A conveyor's cable duct has a place kept free for a power outlet that some customers add later. Until then a blank plate marks it, and must stand out at a glance against bare metal. The duct's front is a flat face 60 mm high with a 3 mm wall. It has two M3 threads at mid-height, 60 mm apart. The screws are M3 x 5 with button heads, and their tips must not stand out inside, where cables lie. Hands brush past it, and it carries no load. Fifty a year.

This is a flat blank with two holes, so it is laser cut from 5052-H32 sheet and needs no tool of its own. Thickness follows from the screws: 5 mm less the 3 mm wall leaves 2 mm, which brings the tips flush with the inside of the duct.

The height is the full 60 mm of the face, so there is no step above or below to catch a sleeve. The length is 86 mm, which leaves 13 mm of plate beyond each screw. Corners have a 3 mm radius because hands pass. For the same reason the blank is tumbled before it is painted, which breaks the sharp edges that the laser leaves; the model doesn't show this. The two 3.4 mm holes give the M3 screws a little play. White paint sets the plate off from the metal behind it.

The model, in build123d:

```python
"""Outlet plate."""

from itertools import product as combinations
from build123d import *

UP = (0, 0, 1)
HANGING = (Align.CENTER, Align.CENTER, Align.MAX)
CLEARANCE = {3: 3.4, 4: 4.5, 5: 5.5, 6: 6.6, 8: 9}
SHEET = 2
DUCT = 60
OUTLET_L = 86
OUTLET_PITCH = 60


def both(half):
    return (-half, half)


def spots(*coordinates):
    """Every point that the given x, y and z values make."""
    return list(combinations(*(c if isinstance(c, (tuple, list)) else (c,) for c in coordinates)))


def hole(points, way, d, depth, end="through", tap=None, fit=None, deep=None, mouth=None):
    """Holes in a face that looks toward way. They end "through", in the drill's "point" or "flat", and are tapped or sized H7 as far as deep."""
    with Locations(*(Plane(point, z_dir=way) for point in points)):
        Cylinder(d / 2, depth, align=HANGING, mode=Mode.SUBTRACT)
        if tap or fit:
            Cylinder((tap or fit) / 2, deep or depth, align=HANGING, mode=Mode.SUBTRACT)
        if mouth:
            Cone(d / 2, mouth / 2, (mouth - d) / 2, align=HANGING, mode=Mode.SUBTRACT)
        if end == "point":
            with Locations((0, 0, -depth)):
                Cone(0, d / 2, 0.3 * d, align=HANGING, mode=Mode.SUBTRACT)


with BuildPart() as plate:
    with BuildSketch():
        RectangleRounded(OUTLET_L, DUCT, 3)
    extrude(amount=SHEET)
    hole(spots(both(OUTLET_PITCH / 2), 0, SHEET), UP, CLEARANCE[3], SHEET)

result = plate.part
```
